One long side of a laser scanner's dust hood must come off for access to the mirrors' electronics. The cover spans 182 mm between the outer faces of two end walls, each with M3 threads 4 mm in from its outer face, 50 and 135 mm above the shelf that the hood stands on; the roof's underside is 160 mm above that shelf. It carries no load beyond handling and the head's starts and stops, and 100 a year are required.

Four screws at the corners of a 174 x 85 mm pattern hold the cover against two stiff walls, so it can be a flat sheet without folds. Aluminium 5052 of 1.5 mm weighs about 0.12 kg, which matters little to the moving head, and is stiff enough to handle.

The laser cuts it to 182 x 159.4 mm with four 3.4 mm holes; no bend follows. A gap of 0.3 mm at the shelf and another at the roof lets it slide in without scraping, yet leaves little room for dust. The sheet is anodised.

The model, in OpenSCAD:

```openscad
// Scanner side: the shelf is at z = 0, the end walls' outer faces are at y = 136 and 318, and the cover lies against the walls at x = 0.

$fn = 96;

CLEAR_3 = 3.4;
THIN_SHEET = 1.5;
HOOD_Y = [136, 318];
HOOD_H = 160;
END_PLATE_T = 8;
HOOD_SCREW_H = [50, 135];
END_PLATE_Y = [HOOD_Y[0] + END_PLATE_T / 2, HOOD_Y[1] - END_PLATE_T / 2];
eps = 0.01;

module slab(x, y, z) {
    translate([x[0], y[0], z[0]])
        cube([x[1] - x[0], y[1] - y[0], z[1] - z[0]]);
}

difference() {
    slab([0, THIN_SHEET], HOOD_Y, [0.3, HOOD_H - 0.3]);
    for (y = END_PLATE_Y, z = HOOD_SCREW_H)
        translate([-eps, y, z])
            rotate([0, 90, 0])
                cylinder(d = CLEAR_3, h = THIN_SHEET + 2 * eps);
}
```
